- Drives one half of a pool robot's brush from a pinion at its outer end. Two per robot, 60,000 a year.
- Datum: distance Y from the robot's middle, along the shaft.
- Centre bearing: 6 mm bore, from the middle to Y 4, shared with the opposite shaft.
- Two brush hubs, 8 mm bore with two flats 6 mm apart, at Y 5 to 13 and 114.5 to 122.5.
- Side cover: its inner boss ends at Y 131.6, and its 8 mm bush lies at Y 153 to 160.5.
- Pinion, 8 mm bore with two flats 5.2 apart, at Y 160.8 to 168.8, held by a sunk circlip (groove 7.6 by 0.9).
- At worst 1.42 N m, when the brush jams; 106 rpm.
- Flooded with chlorinated or salt water.
- The brush goes in first, then the shaft is pushed through it from outside.

Because the shaft is pushed in from outside, nothing on it may be thicker than the hubs' bore. It is therefore a plain 8 mm bar, and clips in grooves do the work of collars. 316 stainless stands the salt water. The bar is turned and ground, and the flats are milled.

The inner end is turned down to 6 mm for the centre bearing and starts at Y 0.6. Each shaft can slide in by the 0.3 mm that its clip leaves, so two shafts that started at Y 0.3 could touch in the middle. From Y 0.6 they stay at least 0.6 mm apart. One pair of flats runs under both hubs. A separate, deeper pair takes the pinion, and the round part between them runs in the bush.

A clip at Y 5 stops 0.3 mm short of the centre bearing, and another at Y 131.3 stops 0.3 mm short of the cover's boss. They hold the shaft in both directions.

The second clip's groove, 5 mm in diameter, lies between pinion and brush and is the weakest section: 16 × 1,420/(π × 5³) = 58 MPa in torsion, which 316 carries.

The part in build123d (millimetres):

```python
"""Brush shaft, drawn along Z: Z here is the brief's Y, the distance from the robot's middle."""

import functools
from build123d import *

FRONT_WHEEL_Y, REAR_WHEEL_Y = 151, 176  # inner faces of the tyres
FACE = 8  # width of the gears' teeth
SHAFT_D, SHAFT_FLAT, PINION_FLAT = 8, 3, 2.6  # the flats lie this far from the axis
JOURNAL_D = 6
SHAFT_PLAY = 0.05
D_LEAD = 0.4
E_GROOVE = (5, 0.75)
CIRCLIP_GROOVE = (7.6, 0.9)
PINION_HUB = 6.3  # the circlip lies sunk in the pinion's face
SIDE = Plane.XZ  # sketch x is X, sketch y is Z, and its normal points to -Y
CUT = Mode.SUBTRACT


def one(builder):
    """The finished piece: one valid solid."""
    (solid,) = builder.part.solids()
    return solid


RING_Z = 9.5
BUSH_SEAT_Y = 129.3
GEAR_Y = 131.3
PINION_Z = RING_Z + 0.3
BRUSH_Y = (5, 122.5)


def shaft_sizes(kind):
    """Along Z: the inner end, the shoulder of its journal, the end of the inner flats, the start of the pinion's flats, the outer end."""
    pinion = (REAR_WHEEL_Y if kind == "rear" else FRONT_WHEEL_Y) + PINION_Z
    inner = (0.6, *BRUSH_Y) if kind == "brush" else (BUSH_SEAT_Y - 5, GEAR_Y, GEAR_Y + FACE)  # the brush shafts stay apart when both slide inward
    return (*inner, pinion + D_LEAD, pinion + FACE)


def shaft_grooves(kind):
    """Diameter, start and end of the grooves for the clips."""
    _, shoulder, _, _, end = shaft_sizes(kind)
    pinion = end - FACE
    clips = [(E_GROOVE[0], y - E_GROOVE[1], y) for y in sorted({shoulder, GEAR_Y})]
    return [*clips, (CIRCLIP_GROOVE[0], pinion + PINION_HUB, pinion + PINION_HUB + CIRCLIP_GROOVE[1])]


def shaft(kind):
    start, shoulder, flat_end, flat_start, end = shaft_sizes(kind)
    big, small = (SHAFT_D - SHAFT_PLAY) / 2, (JOURNAL_D - SHAFT_PLAY) / 2
    with BuildPart() as bar:
        with BuildSketch(SIDE):
            Polygon((0, start), (small - 0.4, start), (small, start + 0.4), (small, shoulder), (big - 0.3, shoulder), (big, shoulder + 0.3), (big, end - 0.3), (big - 0.3, end), (0, end), align=None)
            for d, low, high in shaft_grooves(kind):
                Polygon((d / 2, low), (SHAFT_D, low), (SHAFT_D, high), (d / 2, high), align=None, mode=CUT)
        revolve(axis=Axis.Z)
        with BuildSketch(SIDE):
            Polygon((SHAFT_FLAT, shoulder - 1), (SHAFT_D, shoulder - 1), (SHAFT_D, flat_end), (SHAFT_FLAT, flat_end), align=None)
            Polygon((PINION_FLAT, flat_start), (SHAFT_D, flat_start), (SHAFT_D, end + 1), (PINION_FLAT, end + 1), align=None)
            mirror(about=Plane.YZ)
        extrude(amount=SHAFT_D, both=True, mode=CUT)
    return one(bar)


@functools.cache
def make_brush_shaft():
    return shaft("brush")


result = make_brush_shaft()
```
